The camera in the nose of a small quadcopter looks out through a hole where two body shells meet, and a trim ring has to centre it there and shield its lens. Measured forward from the front of the camera's 8 mm square body, its 5.0 mm barrel ends at 4.35 mm and the shells' outer face lies at 3.7 mm at their seam, which is 2.5 mm below the barrel's axis; above and below the seam the face leans back by 1.9°. The hole is 7.1 mm across: a half circle above the axis, straight sides from there down to the seam, and in the lower shell a shallow arc of the same circle. The face is about 12 mm wide and 10 mm high round it. The ring is fitted to the camera first, and the shells then close round both. Edges of furniture below the rotors can strike the nose. Annual need is 60,000.

Since the shells close round the part, a neck with a wider ring in front, glued to the camera behind, is enough to hold it. I mould it in ABS, as one round shape without undercuts.

- **Neck:** 7.0 mm across in the 7.1 mm hole and 3.75 mm long. It butts against the camera's body and puts the ring's back 0.05 mm in front of the shells at the seam; as their face leans back, the gap grows to 0.28 mm at the ring's top.
- **Bore:** 5.1 mm, 0.05 mm clear round the barrel, with a small lead-in at the back.
- **Ring:** 9 mm across, which covers the hole's round edge by about 1 mm and stays inside the nose's face. The two corners where the hole's straight sides meet the seam lie 4.34 mm from the axis, so there it covers only 0.16 mm, still more than the neck's 0.05 mm of play. It is 1.2 mm thick, so the barrel's end lies 0.6 mm behind its front and a flat obstacle meets the ring before the lens.
- **Front:** the bore flares over the last 0.5 mm to keep the ring out of the picture, and the outer edge is rounded by 0.6 mm.

The part in build123d (millimetres):

```python
"""Lens bezel. Its axis is z, and the ring's back lies on z = 0."""

from build123d import *

HULL = [(-39.5, 6, 36.5, 26.5, 6), (-38, 8.8, 38.8, 26, 8.8), (-34, 10.8, 41.4, 25, 10.6), (-27, 13, 44, 21.5, 12.7), (-18, 15.4, 45.8, 16.9, 15.3),
        (-8, 16.6, 46.7, 16.9, 15.3), (4, 17.3, 46.9, 16.9, 15.3), (16, 17.5, 46.1, 16.9, 15.3), (26, 17.1, 44.6, 16.9, 15.3), (35, 15.3, 41.8, 16.9, 15.3),
        (39, 12, 39.4, 18.5, 11.6), (41, 8.8, 37, 21.5, 8.4), (42, 5.5, 34.5, 24.5, 5.5)]
FIT = 0.1  # between mouldings that locate each other
BEZEL_D = 9
BEZEL_T = 1.2
NECK_D = 7
BARREL_D = 5
CAMERA_X = -35.8
BEZEL_X = HULL[0][0] - 0.05

neck = CAMERA_X - BEZEL_X
with BuildPart() as bezel:
    with BuildSketch(Plane.XZ) as section:
        Polygon((BARREL_D / 2 + 0.2, -neck), (NECK_D / 2 - 0.04, -neck), (NECK_D / 2, 0), (BEZEL_D / 2, 0), (BEZEL_D / 2 - 0.05, BEZEL_T), (BARREL_D / 2 + 0.5, BEZEL_T),
                ((BARREL_D + FIT) / 2, BEZEL_T - 0.5), ((BARREL_D + FIT) / 2, 0.2 - neck), align=None)
        fillet(section.vertices().group_by(Axis.Y)[-1].sort_by(Axis.X)[-1], 0.6)
    revolve(axis=Axis.Z)

result = bezel.part
```
